The underside of a toy's head carries its tilt hinge. Datum: the hinge axis; x across, y rearward, z up.

- Neck: 14 wide, flanks 12 from its centre line. From square on the neck, the head tips 82° up and 47° down, to firm stops. A 3 mm pin joins them. On the left an O-ring in the neck presses on the lug at x = 7.2 and is slid in from below.
- Lid: 66.6 wide; meets the floor at z = 24 behind, on a curve of 13.7 radius about y = 25.5. Its 5 mm bosses, for 2.3 screws, end at z = 29, at x = ±13, y = -19 and 19.5.
- Inner core: stands at z = 12, open between x = ±23.5.
- Face plate: a tongue 30 wide, 1.3 thick, 0.7 deep at y = -35.3 to -34.

A 30 N hand on the face puts about 120 N on the front stop. A two-wire lead comes up out of the neck's end. 100,000 a year.

Hinge, stops and plate are one ABS moulding, so the stop load crosses no joint. A round collar under the 1.7 plate grows from about 16.5 to 20 in radius. The neck swings in a slot across it. The slot's ends are flat landings that meet the neck's flanks squarely. The front one starts 8 along the neck from the hinge, the rear one 15, and a cross rib above the plate stiffens the rear one.

Hollow lugs on both sides hold the pin in 2.98 bores. Their walls are about 1.4, to avoid sink marks, and ribs inside keep the O-ring from spreading them. The lug's inner edge slopes, which leads the ring in.

Four hollow posts rise to z = 29 under the lid's bosses. The screws enter from below, and their heads sit deep inside. A groove 0.8 deep takes the face plate's tongue, and two low ribs at x = ±22.85 centre the core.

CAD program (FreeCAD, mm):

```python
"""Head floor."""

import math
import FreeCAD as App
import Part
from FreeCAD import Vector

WALL = 1.5
DRAFT = 1
PIN_DRAFT = 0.5
KNURL_FIT = 0.02  # interference of a shaft before its knurl adds about 0.2
CLEAR = 2.6
POCKET = 5.2
NECK_L, NECK_LEAN, HEAD_PITCH = 47, 7, 9
HEAD_RANGE = (-84, 45)
NECK_X = 7
NECK_R = 12.3
NECK_TOP_R = 12
HINGE_PIN_D = 3
HINGE_PIN_L = 23
HINGE_PIN_X = 13.3
HEAD_X, HEAD_MID, HEAD_HALF, PLATE = 33.3, 24, 12, 1.7
FACE_Y, BEZEL, BACK_Y = -41, 7, 25.5
BOWL = [(16.5, 0), (18.6, 3.8, 8), (20, 10.3)]  # round collar under the head: r and z
LUG = [(7, 10), (8.3, 13.4, 0.7), (11.4, 11.6, 6), (13.3, 8.8, 0.8), (13.7, 0)]  # hinge lug: x and r; its inner edge slopes to lead the O-ring in
LUG_WALL, LUG_RIB = 1.3, 4
HEAD_STOPS = (8, 15)  # the front and rear landings begin so far from the hinge, along the neck
TONGUE_X, TONGUE_W, TONGUE_H = 15, 1.3, 0.7
HEAD_SCREWS, HEAD_SCREW_Z = [(x, y) for x in (-13, 13) for y in (-19, 19.5)], 29
X, Y, Z = Vector(1, 0, 0), Vector(0, 1, 0), Vector(0, 0, 1)
SIDES = (-1, 1)


def sin(degrees):
    return math.sin(math.radians(degrees))


def cos(degrees):
    return math.cos(math.radians(degrees))


def tan(degrees):
    return math.tan(math.radians(degrees))


def level(z):
    return lambda a, b: Vector(a, b, z)


def side_plane(x):
    """Sketches on it are drawn in y and z."""
    return lambda a, b: Vector(x, a, b)


def front_plane(y):
    """Sketches on it are drawn in x and z."""
    return lambda a, b: Vector(a, y, b)


def outline(plane, corners):
    """A polygon; a corner (a, b, r) is rounded."""
    points = [plane(c[0], c[1]) for c in corners]
    bends = []
    for i, corner in enumerate(corners):
        p = points[i]
        if len(corner) == 3:
            r = corner[2]
            back = (points[i - 1] - p).normalize()
            ahead = (points[(i + 1) % len(points)] - p).normalize()
            half = back.getAngle(ahead) / 2
            reach = r / math.tan(half)
            middle = (back + ahead).normalize() * (r / math.sin(half) - r)
            bends.append((p + back * reach, p + middle, p + ahead * reach))
        else:
            bends.append((p,))
    edges = []
    for i, bend in enumerate(bends):
        if len(bend) == 3:
            edges.append(Part.Arc(*bend).toShape())
        edges.append(Part.LineSegment(bend[-1], bends[(i + 1) % len(bends)][0]).toShape())
    return Part.Face(Part.Wire(edges))


def oblong(plane, a0, a1, b0, b1, r=0):
    return outline(plane, [(a, b, r) if r else (a, b) for a, b in ((a0, b0), (a1, b0), (a1, b1), (a0, b1))])


def drafted(z, height, a0, a1, b0, b1, draft, r=0):
    """An oblong drawn up from z, or down if height is negative, narrowing by draft."""
    inset = abs(height) * tan(draft)
    start = oblong(level(z), a0, a1, b0, b1, r)
    end = oblong(level(z + height), a0 + inset, a1 - inset, b0 + inset, b1 - inset, r - inset if r else 0)
    return Part.makeLoft([start.OuterWire, end.OuterWire], True, True)


def peg(at, way, d, length, draft=0):
    """A round post, d across where it starts, narrowing by draft."""
    if draft:
        return Part.makeCone(d / 2, d / 2 - length * tan(draft), length, at, way)
    return Part.makeCylinder(d / 2, length, at, way)


def screw_cup(body, end, way, length, bore=POCKET, wall=1.3):
    """Feature: a hollow post for a screw's head, from its closed end along way out through a wall."""
    body = body.fuse(peg(end, way, bore + 2 * wall, length, -PIN_DRAFT))
    body = body.cut(peg(end + way * WALL, way, bore, length + 4, -PIN_DRAFT))
    return body.cut(peg(end, way, CLEAR, WALL))


def turned(corners):
    """A profile (r, z) revolved about z."""
    return outline(front_plane(0), corners).revolve(Vector(0, 0, 0), Z, 360)


LUG_GAPS = {-1: NECK_X - 0.01, 1: NECK_X + 0.1}  # the O-ring pushes the neck against the right lug


def head_plate(way, front):
    """The lid (way 1) or floor (-1) of the head, curling to the seam at the back."""
    z = lambda r: HEAD_MID + way * r
    at = side_plane(-HEAD_X - 1)
    inner, outer = HEAD_HALF, HEAD_HALF + PLATE
    line = lambda a, b: Part.LineSegment(at(*a), at(*b)).toShape()
    curl = lambda r: Part.Arc(at(BACK_Y, z(r)), at(BACK_Y + r * cos(45), z(r * sin(45))), at(BACK_Y + r, HEAD_MID)).toShape()
    profile = Part.Face(Part.Wire([
        line((front - 1, z(inner)), (BACK_Y, z(inner))),
        curl(inner),
        line((BACK_Y + inner, HEAD_MID), (BACK_Y + outer, HEAD_MID)),
        curl(outer),
        line((BACK_Y, z(outer)), (front - 1, z(outer))),
        line((front - 1, z(outer)), (front - 1, z(inner))),
    ]))
    plate = profile.extrude(X * (2 * HEAD_X + 2))
    plan = lambda r, inset: oblong(level(z(r)), inset - HEAD_X, HEAD_X - inset, front + inset, BACK_Y + 20, 1.8 - inset).OuterWire
    plate = plate.common(Part.makeLoft([plan(0, -0.2), plan(HEAD_HALF + PLATE - 0.7, 0), plan(HEAD_HALF + PLATE + 0.1, 0.8)], True, True))
    rear = FACE_Y + BEZEL
    groove = oblong(level(z(HEAD_HALF)), -TONGUE_X - 0.1, TONGUE_X + 0.1, rear - TONGUE_W - 0.1, rear + 0.1)
    plate = plate.cut(groove.extrude(Z * (way * (TONGUE_H + 0.1))))
    for side in SIDES:  # ribs that centre the core
        rib = oblong(level(z(HEAD_HALF)), side * 22.85 - 0.5, side * 22.85 + 0.5, 12, 22)
        plate = plate.fuse(rib.extrude(Z * -way))
    return plate.removeSplitter()


def head_stop(way, s):
    """A place on the neck's front (way -1) or rear flank (1), s from the head's hinge, with the head at that end of its range; as y and z in the head."""
    taper = math.degrees(math.atan((NECK_R - NECK_TOP_R) / NECK_L))
    swing = way * (NECK_LEAN - HEAD_PITCH - HEAD_RANGE[(1 - way) // 2]) + taper
    return way * (NECK_TOP_R * cos(swing) + s * sin(swing)), NECK_TOP_R * sin(swing) - s * cos(swing)


def bowl(inset=0):
    """The collar under the head, or the hollow in it."""
    top = HEAD_MID - HEAD_HALF - (0 if inset else 0.5)
    (foot, _), (knee_r, knee_z, knee), (rim, rim_z) = BOWL
    return turned([(0, inset), (foot - 0.6 * inset, inset), (knee_r - inset, knee_z + 0.3 * inset, knee - inset), (rim - inset, rim_z), (rim + 0.1 - inset, top), (0, top)])


def make_head_floor():
    """The neck swings in a slot of the collar, between two hollow lugs; the slot's ends are flat landings, the head's stops."""
    under, top, low = HEAD_MID - HEAD_HALF - PLATE, HEAD_MID - HEAD_HALF, -20
    front, rear = (head_stop(way, s) for way, s in zip(SIDES, HEAD_STOPS))
    between = lambda grow: outline(front_plane(40), [(side * (LUG_GAPS[side] + grow + (top - z) * tan(PIN_DRAFT)), z) for side, z in ((-1, top), (-1, low), (1, low), (1, top))]).extrude(Y * -80)

    slot = outline(side_plane(-NECK_X - 1), [head_stop(-1, 30), (0, low), head_stop(1, 30), rear, (rear[0] - 0.1, top), (front[0] + 0.1, top), front])
    slot = slot.extrude(X * (2 * (NECK_X + 1))).common(between(0))

    hollow = bowl(LUG_WALL)
    for side in SIDES:
        cup = [(side * x, r) for x, r in ((LUG[0][0] + 1, 0), (LUG[0][0] + 1, LUG[1][1] - 2.2), (LUG[2][0] - 0.9, LUG[2][1] - 1.2), (LUG[3][0] - LUG_WALL, LUG[3][1] - 0.6), (LUG[4][0] - LUG_WALL, 0))]
        hollow = hollow.fuse(outline(level(0), [(x, -r) for x, r in cup]).revolve(Vector(0, 0, 0), X, 180))
        hollow = hollow.fuse(outline(level(0), cup + [(x, -r) for x, r in cup[-2:0:-1]]).extrude(Z * LUG_WALL))
    hollow = hollow.removeSplitter().cut(between(LUG_WALL + 0.1))
    for side in SIDES:  # ribs that keep the O-ring from spreading the lugs
        hollow = hollow.cut(drafted(top, low - top, -22, 22, side * LUG_RIB - 0.45, side * LUG_RIB + 0.45, -PIN_DRAFT))
    hollow = hollow.fuse(drafted(top, front[1] + LUG_WALL - top, -5, 5, front[0] - 3.6, front[0] - LUG_WALL, DRAFT, 0.5))

    floor = head_plate(-1, FACE_Y + 0.3).fuse(bowl())
    lugs = outline(level(0), [(side * x, -r, *edge) for side in SIDES for x, r, *edge in LUG[::side]])
    floor = floor.fuse(lugs.revolve(Vector(0, 0, 0), X, 180)).removeSplitter()
    floor = floor.cut(hollow).cut(slot)
    # round the hinge pin's head
    boss = peg(Vector(LUG[4][0] - LUG_WALL, 0, 0), X, POCKET + 0.2 + 2 * LUG_WALL, 8).common(bowl())
    floor = floor.fuse(boss).removeSplitter()
    floor = floor.fuse(drafted(top, 4.5, -9.5, 9.5, HEAD_SCREWS[1][1] - 1.2, HEAD_SCREWS[1][1], DRAFT))  # stiffens the rear stop
    for x, y in HEAD_SCREWS:
        floor = screw_cup(floor, Vector(x, y, HEAD_SCREW_Z), -Z, HEAD_SCREW_Z - under - 1)
    floor = floor.cut(peg(Vector(HINGE_PIN_X, 0, 0), -X, HINGE_PIN_D - KNURL_FIT, HINGE_PIN_L))
    floor = floor.cut(peg(Vector(HINGE_PIN_X, 0, 0), X, POCKET + 0.2, 8))
    return floor.removeSplitter()


result = make_head_floor()
Part.show(result)
```
